A robot's forearm leaves its elbow joint at a right angle, and we need the hollow link between them. The datum is the point where the two axes cross: z toward the joint, x toward the forearm. The mating faces lie at z = 65 and x = 65.

Both neighbours have the same end:
- a 70 mm spigot, 4 mm long
- a 4 mm dowel standing out 4 mm, 38.8 mm from the axis: toward +y at the joint, toward +z at the forearm
- a V-flange 91 mm across, 2.4 mm thick at the rim, with a 15° flank down to 84 mm

A two-part clamp, 12 mm wide and centred on each face, grips this flange and its twin on your part. The forearm's skin is 114 mm across where it begins, the joint's 120 mm.

Power and data wires pass through. The joint's brake can load the link with 270 N m. It is wiped down; 30 a year.

The link is a short, wide, hollow corner, which a cutter cannot reach inside. A sand casting in A356 round one core gives it directly, and a pattern is affordable for 30 a year.

Each end needs a 7 mm neck so that the clamp, which takes 6 mm on this side, goes on. That leaves a bend radius of 65 − 7 = 58 mm. With a 114 mm skin, 57 mm in radius, the inside of the bend just avoids folding into itself. The wall is 4 mm.

Only the ends are machined: the V-flange, a 70 H7 socket and a 4.1 mm dowel hole, 5 mm deep. The sockets are cast 2 mm under on the radius to leave stock.

The neck is 84 mm outside and 70 mm inside. There 270 N m / 30 cm³ makes 9 MPa. The weakest place is the flat web behind it, 5 mm thick, which steps out from the neck at 42 mm radius to the inside of the skin at 53 mm. The same 270 N m puts up to 270 000 / (π × 42²) = 49 N on each millimetre of its inner edge. Over 11 mm, and with no hold from the skin, that is 536 N mm per mm; divided by 5² / 6 it makes 129 MPa, or half as much if the skin holds the web's outer edge stiffly. A356 aged to T6 yields at about 165 MPa, so the web holds, but the casting must have that temper. Outside, the casting is painted.

CAD program (build123d, mm):

```python
"""Elbow bend."""

import math
from collections import namedtuple
from types import SimpleNamespace
from build123d import *

ELBOW_OFFSET = 131
CAST_STOCK = 2
BOARD_T = 1.6
BOARD_LIFT = 6
RING_T = 2.5
RING_LIFT = 0.9
BRAKE_GAP = 0.7
SHIM_T = 0.3  # picked from 0.1 to 0.5, to set the brake's slip torque
STATOR_ROOM = 0.5


def joint_sizes(**sizes):
    """A joint stands about the point where its barrel (z, cap up) crosses its port (+x). The levels inside follow from the gear's seat and the carrier's ledge."""
    s = SimpleNamespace(**sizes)
    s.output_z = -s.out + s.flange_t
    s.seat_z = s.output_z + s.gear_out
    s.input_z = s.output_z - 1 + s.gear_l
    s.skirt_z = -s.out + s.skirt_gap
    s.stator_z = s.ledge_z - s.pilot_h - STATOR_ROOM - s.stack
    s.star_z = s.stator_z + s.stack + s.winding + s.star_lift
    s.shim_z = s.star_z + s.star_t + s.washer_t
    s.clip_z = s.shim_z + SHIM_T
    s.plate_z = s.clip_z + s.clip_t + 0.7
    s.bearing_z = s.plate_z + s.lip_t
    s.carrier_z = s.bearing_z + s.bearing_w
    s.ring_z = s.carrier_z + RING_LIFT
    s.board_z = s.carrier_z + BOARD_LIFT
    s.post_z = s.board_z + BOARD_T + s.post_h
    s.tube_z = -s.out + s.tube_seat
    s.tube_l = s.ring_z + RING_T - s.tube_z
    s.brake_stroke = s.star_t + BRAKE_GAP
    return s


LARGE = joint_sizes(  # base, shoulder, elbow
    name="Large", length="Large", large=True, od=120, port_d=114, out=66, side=72, top=84, rim_z=49, blend=10, crown=10, skirt_gap=8, room_d=111, mouth_d=107, port_room_d=105,
    gear=25, gear_od=115, gear_ft=9, gear_pcd=102, gear_n=12, gear_m=4, gear_body=90, gear_depth=27.5, gear_out=21, gear_l=55.5, gear_bore=29, gear_shaft=35,
    output_d=76, output_pcd=57, input_d=42, input_pcd=35.5, register=14, gear_screw=16, flange_t=7, output_screw=12, wear_id=111,
    stator_d=85, stack=20, winding=5.5, gap_d=63, rotor_bore=51, stator_rim=2.2, ledge_z=28, pilot_h=2.5, seat_ring_h=18,
    journal=50, hub_bore=45, collar_d=57, star_lift=2.5, star_t=2, star_tip=39.5, star_root=30, star_tooth=10, brake_r=37.5, pin_d=5, washer_t=1.9, washer_n=480, clip_t=2, clip_groove=47, clip_lug=6.9, clip_b=5.1,
    washer_free=4, washer_form="two nested turns of 0.7, four waves", shim_d=62, slip=(2.2, 2.7),
    bearing_d=65, bearing_w=7, lip_t=1.5, carrier_d=106, carrier_bore=82.6, carrier_m=4, carrier_r=47.5, carrier_screw=30, notch_x=38, guard_x=43, notch_w=32,
    guide_bore=35, guide_d=47, ring_bore=25, bush_wall=1,
    post_r=48, post_angles=(45, 135, 225, 315), post_h=15, cap_screw=12, board_d=105, tube_d=22, tube_bore=19, tube_seat=-3, motor_ring_d=58, output_ring_d=38,
    wire_d=3, lead_d=2, socket=(12, 14, 8), sockets=((-27, 0), (26, 12)), motor_socket=(12, 16, 8), motor_socket_at=(26, -9), brake_socket=(5, 39), wire_x=48,
    socket_pin=1.7, rated=135, peak=150, bus_amps=20, phase_amps=15.2)
VEE_RIM_R, VEE_RIM_T, VEE_ANGLE, NECK_R, NECK_L = 45.5, 2.4, 15, 42, 7
SPIGOT_D = 70
DOWEL_R = 38.8
DOWEL_D = 4
DOWEL_OUT = 4
BEND_LEG = ELBOW_OFFSET - LARGE.out
BEND_WALL = 4
UP = (Align.CENTER, Align.CENTER, Align.MIN)
X, Y, Z = Vector(1, 0, 0), Vector(0, 1, 0), Vector(0, 0, 1)
Drilled = namedtuple("Drilled", "at along d depth tap sink bore ream", defaults=(None, None, None, False))


def drill(holes):
    """Cuts holes into the part that is being built."""
    cutters = []
    for hole in holes:
        d = hole.tap[0] if hole.tap else hole.d
        section = [(0, 0), (d / 2, 0)]
        if hole.sink:
            section = [(0, 0), (hole.sink / 2, 0), (d / 2, (hole.sink - d) / 2)]
        if hole.bore:
            section = [(0, 0), (hole.bore[0] / 2, 0), (hole.bore[0] / 2, hole.bore[1]), (d / 2, hole.bore[1])]
        if hole.tap and hole.tap[1] < hole.depth:
            section += [(d / 2, hole.tap[1]), (hole.d / 2, hole.tap[1])]
        section += [(section[-1][0], hole.depth), (0, hole.depth)]
        cutters.append(Solid.revolve(half_section(section), 360, Axis.Z).moved(Location(Plane(hole.at, z_dir=hole.along))))
    add(cutters, mode=Mode.SUBTRACT)


def outline(points):
    """A face in XY through corners (u, v); a third number rounds that corner."""
    face = Face(Wire.make_polygon([(p[0], p[1], 0) for p in points]))
    for u, v, radius in (p for p in points if len(p) > 2):
        face = face.fillet_2d(radius, [face.vertices().sort_by_distance((u, v, 0))[0]])
    return face


def half_section(points):
    """The section (r, z) of a round piece, ready to revolve about z."""
    return outline(points).rotate(Axis.X, 90)


def vee_half_width(r):
    return VEE_RIM_T + (VEE_RIM_R - r) * math.tan(math.radians(VEE_ANGLE))


VEE = [(VEE_RIM_R, 0), (VEE_RIM_R, VEE_RIM_T), (NECK_R, vee_half_width(NECK_R)), (NECK_R, NECK_L)]
VEE_SOCKET = [(SPIGOT_D / 2, 0.5), (SPIGOT_D / 2 + 0.5, 0)]


def dowel_hole(mouth):
    """The dowel's hole in a socket; z of the plane mouth points out of the piece."""
    return [Drilled(mouth.from_local_coords(Y * DOWEL_R), -mouth.z_dir, DOWEL_D + 0.1, DOWEL_OUT + 1)]


BEND_MOUTHS = (Plane((0, 0, BEND_LEG), x_dir=X, z_dir=Z), Plane((BEND_LEG, 0, 0), x_dir=Y, z_dir=X))
BEND_RADIUS = BEND_LEG - NECK_L
BEND_AXIS = Axis((BEND_RADIUS, 0, BEND_RADIUS), -Y)


def bend_body(d, cut_back=0):
    """A quarter torus between the two flanges, with so much taken off each end."""
    with BuildPart() as body:
        with BuildSketch(Plane.XY.offset(BEND_RADIUS)):
            Circle(d / 2)
        revolve(axis=BEND_AXIS, revolution_arc=90)
        for mouth in BEND_MOUTHS if cut_back else ():
            split(bisect_by=mouth.offset(-NECK_L - cut_back), keep=Keep.BOTTOM)
    return body.part


def bend_core(beyond=0):
    with BuildPart() as core:
        add(bend_body(LARGE.port_d - 2 * BEND_WALL, BEND_WALL + 1))
        for mouth in BEND_MOUTHS:
            with Locations(mouth.offset(-NECK_L - BEND_WALL - 2)):
                Cylinder(SPIGOT_D / 2 - CAST_STOCK, NECK_L + BEND_WALL + 2 + CAST_STOCK + beyond, align=UP)
    return core.part


with BuildPart() as bend:
    add(bend_body(LARGE.port_d))
    for mouth in BEND_MOUTHS:
        add(Solid.revolve(half_section([(r, -z) for r, z in [(0, 0), *VEE, (0, NECK_L)]]), 360, Axis.Z).moved(mouth.location))
    add(bend_core(), mode=Mode.SUBTRACT)
    deep = NECK_L + BEND_WALL + 3
    for mouth in BEND_MOUTHS:
        add(Solid.revolve(half_section([(r, -z) for r, z in [(0, deep), (SPIGOT_D / 2, deep), *VEE_SOCKET, (0, 0)]]), 360, Axis.Z).moved(mouth.location), mode=Mode.SUBTRACT)
        drill(dowel_hole(mouth))

result = bend.part
```
